- Closes a side drain of a pool robot while the pump sucks, and lets the water out when the robot is lifted.
- Datum: the middle one of three pegs on an upright wall. The pegs are 4.1 mm thick, in a level row at 28 mm pitch.
- Openings in the wall: four, each 15 mm wide and 28 mm high, at 19 mm pitch, centred on the datum; their upper edges lie 10 mm below the pegs.
- Recess around it: 42 mm to each side, 9 mm up, 46 mm down, and about 30 mm deep outward.
- A cover's posts, 8 mm across, hold the part on its pegs; their length follows its thickness.
- Suction up to 0.1 bar pulls it to the wall. On lifting, about 100 mm of water pushes it open.
- Chlorine and salt; 80,000 a year.

A flat rubber sheet can be seal, hinge and spring in one, so this is die-cut from 1.5 mm EPDM, which lasts in chlorinated water.

It measures 80 x 48 mm. That covers the four openings with 4 mm to spare at the sides and 3 mm below, and leaves 2 mm to the recess on each side. Three 4 mm holes take the pegs.

The sheet bends just below the posts. With 100 mm of water behind it, the openings push with about 1.7 N some 24 mm below the pegs, which folds rubber this thin well open. Under suction the 4 mm bars between the openings support it, so it spans only 15 mm at a time. The corners are rounded by 3 mm.

The model, in CadQuery:

```python
"""Drain flap. Suction holds it shut; it lets the water out when the robot is lifted."""

import cadquery as cq

drain_l = 84.0
drain_pegs = (-28, 0, 28)
flap_t = 1.5
flap_hole = 4.0

drain_flap_holes = [(dx, 0) for dx in drain_pegs]

result = (
    cq.Workplane("XY")
    .center(0, -17)
    .rect(drain_l - 4, 48)
    .extrude(flap_t)
    .edges("|Z")
    .fillet(3)
    .cut(cq.Workplane("XY").pushPoints(drain_flap_holes).circle(flap_hole / 2).extrude(flap_t))
)
```
